The tether plugs in at the end of a sloping boom, where it gets knocked against walls. Design the piece that carries the connector's housing there and shields the plug. Measure along the boom from its root, and up from its underside.

- Boom: stainless 304 channel, floor 2 mm thick, 100 mm wide inside, sides 37 mm high, ending at 297. A drain 136 x 62 mm is centred at 220.
- Housing: 66 mm diameter, axis 64 up, from 147 to 257. Two blocks on it, 96 mm wide, have M6 threads in their sides at (202, 54) and (238, 54).
- Socket: sleeve 72 mm across, ending at 341; the plug goes on beyond.

The tether also needs a place for lashing, good for 300 N along the boom. Silt settles everywhere. 60 a year.

A channel inside the boom's channel needs no brackets. This one is folded from 2 mm stainless 304, 99.4 mm outside and 95.4 mm inside, so it lies between the boom's walls and can be welded there. At the boom's full 100 mm it would have no play, and folding holds only about 0.3 mm, so some would jam. The 96 mm blocks don't fit between its sides: their designer is asked to bring them down to 94.8 mm, which leaves 95.4 - 94.8 = 0.6 mm of play. The screws then draw the sides in, without packing.

Its floor and sides run from 140 to 374, which is 33 mm past the end of the socket. The sides rise to 74 mm near the socket, above its axis at 64, and keep that height to the end. They stand 49.7 mm from the middle and the socket's sleeve 36 mm, so a flat wall alongside meets steel first. So does a wall's corner, as far as 374. Sloped down from 310, the sides would end at about 324 at the axis's height, and leave the last 17 mm of the sleeve and the plug beyond it bare. The guard covers only 374 - 341 = 33 mm of the plug, whose length is not given: if it is longer, a wall met end-on, or a corner beside it, can strike it first, and floor and sides must both run on past its end. The lead engineer is asked for that length before the sheet is cut. The top stays open for fitting the housing and reaching the plug.

Each side has two 6.6 mm holes for the blocks and a third at (305, 60) for lashing. With 150 N a side, a hole's edge sees 150/(6.6 x 2) = 11 MPa. The floor repeats the boom's 136 x 62 mm drain, so silt falls through both.

The part in FreeCAD (millimetres):

```python
"""Socket guard. Lies in the boom, carries the connector's housing and shields the tether's plug. The last holes are for lashing the tether.
x runs along the boom from its root; z = 0 is the guard's own underside, 2 above the boom's."""

import math
import FreeCAD as App
import Part
from FreeCAD import Vector

BOOM_T = 2
BOOM_W = 100
BOOM_DRAINS, BOOM_DRAIN_W = [(100, 80), (220, 136)], 62  # middle and length
SADDLE_SCREWS = [(202, 54), (238, 54)]
THREAD = {3: (0.5, 3.4, 2.5), 4: (0.7, 4.5, 3), 5: (0.8, 5.5, 4), 6: (1, 6.6, 5), 8: (1.25, 9, 6), 10: (1.5, 11, 8), 12: (1.5, 13, 10), 16: (1.5, 17, 14), 20: (1.5, 21, 17), 24: (1.5, 25, 19)}


def rounded_path(corners):
    """Closed lines through corners (x, y) or (x, y, radius), in the plane z = 0."""
    runs = []
    for k, (x, y, *radius) in enumerate(corners):
        here = Vector(x, y, 0)
        if not radius:
            runs.append([here])
            continue
        a, b = ((Vector(*corners[j % len(corners)][:2], 0) - here).normalize() for j in (k - 1, k + 1))
        half, r = a.getAngle(b) / 2, radius[0]
        runs.append([here + a * (r / math.tan(half)), here + (a + b).normalize() * (r / math.sin(half) - r), here + b * (r / math.tan(half))])
    edges = []
    for run, following in zip(runs, runs[1:] + runs[:1]):
        if len(run) == 3:
            edges.append(Part.Arc(*run).toShape())
        if (following[0] - run[-1]).Length > 1e-6:
            edges.append(Part.LineSegment(run[-1], following[0]).toShape())
    return Part.Wire(edges)


def outline(*corners):
    """A face through corners (x, y), rounded where a corner is (x, y, radius)."""
    return Part.Face(rounded_path(corners))


def clear(size):
    return THREAD[size][1]


def channel(inside, low, corners, holes=()):
    """A folded U along x with its underside at z = 0. The corners and holes of its sides are (x, height), with the underside counted as the height low; the first two corners end the bend."""
    (start, _), (end, _) = corners[:2]
    inner, outer = inside / 2, inside / 2 + BOOM_T
    top = max(high for _, high, *_ in corners)

    # The folded section, longer and higher than the piece
    section = outline(
        (-outer, top), (-outer, 0, 2 * BOOM_T), (outer, 0, 2 * BOOM_T), (outer, top),
        (inner, top), (inner, BOOM_T, BOOM_T), (-inner, BOOM_T, BOOM_T), (-inner, top),
    )
    section.Placement = App.Placement(Vector(start - 1, 0, 0), App.Rotation(Vector(1, 1, 1), 120))
    piece = section.extrude(Vector(end - start + 2, 0, 0))

    # Both sides are trimmed to their outline at once
    side = outline((start, -1), (end, -1), *[(x, high - low, *radius) for x, high, *radius in corners[2:]])
    side.Placement = App.Placement(Vector(0, outer + 1, 0), App.Rotation(Vector(1, 0, 0), 90))
    piece = piece.common(side.extrude(Vector(0, -2 * (outer + 1), 0)))

    for x, high in holes:
        piece = piece.cut(Part.makeCylinder(clear(6) / 2, 2 * (outer + 1), Vector(x, -outer - 1, high - low), Vector(0, 1, 0)))
    return piece


GUARD_PLAY = 0.6  # between the boom's walls, as folding holds only about 0.3
GUARD_W = BOOM_W - GUARD_PLAY - 2 * BOOM_T

# The sides stay high to their end, past the socket's sleeve
guard = channel(GUARD_W, BOOM_T, [(140, 6), (374, 6), (374, 74, 10), (310, 74), (192, 68, 10), (140, 36, 6)], [*SADDLE_SCREWS, (305, 60)])

run, length = BOOM_DRAINS[-1]
drain = outline(*[(run + i * length / 2, j * BOOM_DRAIN_W / 2, 10) for i, j in ((-1, -1), (1, -1), (1, 1), (-1, 1))])
drain.translate(Vector(0, 0, -1))
guard = guard.cut(drain.extrude(Vector(0, 0, BOOM_T + 2)))

result = guard
Part.show(result)
```
